Inside a patrol robot, a load deck is carried above two steel rails by six supports, 720 a year. From the rail's top face to the deck plate's underside is 69.24 mm. At every support the 2.28 mm rail has a 5.5 mm hole, reached from below, and the 4.76 mm plate above has a matching hole countersunk for an M5 head. The deck carries a 10 kg accessory, which may stand over a single support: 100 N down, with small side pushes when the robot brakes. The middle pair stands in notches 22 mm wide in an equipment tray. The space is closed and dry, and the robot is already over its weight target.

With 100 N on it, a post this short is hardly stressed, so its threads, its foot and its weight set the design.

I turn it from 6061-T6 bar, 15 mm across. That leaves 5 mm of wall round an M5 thread, gives the deck a foot broad enough to stand square, and clears the 22 mm notch by 3.5 mm each side. It weighs about 31 g; steel would be nearly three times that.

The length is 69.24 mm, faced at both ends, because all six must agree for the deck to lie flat. Each end has an M5 thread 13 mm deep. A 12 mm screw from below enters 9.7 mm, and a 16 mm countersunk one from above 11.2 mm, so neither bottoms. Both ends are alike, so the post cannot be fitted upside down. The rims are chamfered 0.5 mm.

The part in build123d (millimetres):

```python
"""Deck post."""

import math
from collections import namedtuple
from build123d import *

Bore = namedtuple("Bore", "at along d depth kind sink", defaults=("plain", 0))
UP = (0, 0, 1)
DOWN = (0, 0, -1)
BOTH = (-1, 1)
STANDING = (Align.CENTER, Align.CENTER, Align.MIN)
PITCH = {3: 0.5, 4: 0.7, 5: 0.8, 6: 1, 8: 1.25, 10: 1.5}  # ISO 261


def sin(a):
    return math.sin(math.radians(a))


def tan(a):
    return math.tan(math.radians(a))


WALL = 4
SEAM_Z = 282
DECK_Z = 356
RAIL_Z = SEAM_Z - WALL
POST_D = 15
PLATE_T = 4.76
PLATE_Z = DECK_Z - WALL
POST_H = PLATE_Z - PLATE_T - RAIL_Z


def outline(points, plane=Plane.XY):
    """A closed sketch through (u, v) corners; a third number rounds that corner."""
    path = []
    for k, p in enumerate(points):
        here = Vector(*p[:2])
        if len(p) < 3 or p[2] <= 0:
            path.append([here])
            continue
        a, b = ((Vector(*points[(k + s) % len(points)][:2]) - here).normalized() for s in BOTH)
        half = a.get_angle(b) / 2
        path.append([here + a * (p[2] / tan(half)), here + (a + b).normalized() * (p[2] / sin(half) - p[2]), here + b * (p[2] / tan(half))])
    edges = []
    for before, corner in zip(path[-1:] + path, path):
        if (corner[0] - before[-1]).length > 1e-6:
            edges.append(Edge.make_line(before[-1], corner[0]))
        if len(corner) == 3:
            edges.append(Edge.make_three_point_arc(*corner))
    face = Face(Wire(edges))
    return plane * (face if face.normal_at().Z > 0 else -face)


def section_of(points):
    """The half section (radius, z) of a round piece."""
    return outline(points, Plane.XZ)


def facing(at, normal):
    return Plane(origin=at, z_dir=normal).location


def drill(holes):
    """Cuts holes into the piece being built. A blind thread is drilled three pitches deeper than it is tapped."""
    tools = []
    for h in holes:
        r, mouth = h.d / 2, max(h.sink, h.d) / 2
        wall = [(0, -1), (mouth, -1), *([(mouth, 0), (r, mouth - r)] if h.sink else []), (r, h.depth)]
        if h.kind == "blind":
            core, deep = r - PITCH[h.d] / 2, h.depth + 3 * PITCH[h.d]
            wall += [(core, h.depth), (core, deep), (0, deep + core / tan(59))]
        else:
            wall += [(0, h.depth)]
        tools.append(facing(h.at, h.along) * Solid.revolve(section_of(wall), 360, Axis.Z))
    add(tools, mode=Mode.SUBTRACT)


POST_HOLES = [Bore((0, 0, 0), UP, 5, 13, "blind"), Bore((0, 0, POST_H), DOWN, 5, 13, "blind")]

with BuildPart() as post:
    Cylinder(POST_D / 2, POST_H, align=STANDING)
    chamfer(post.edges().filter_by(GeomType.CIRCLE), 0.5)
    drill(POST_HOLES)

result = post.part
```
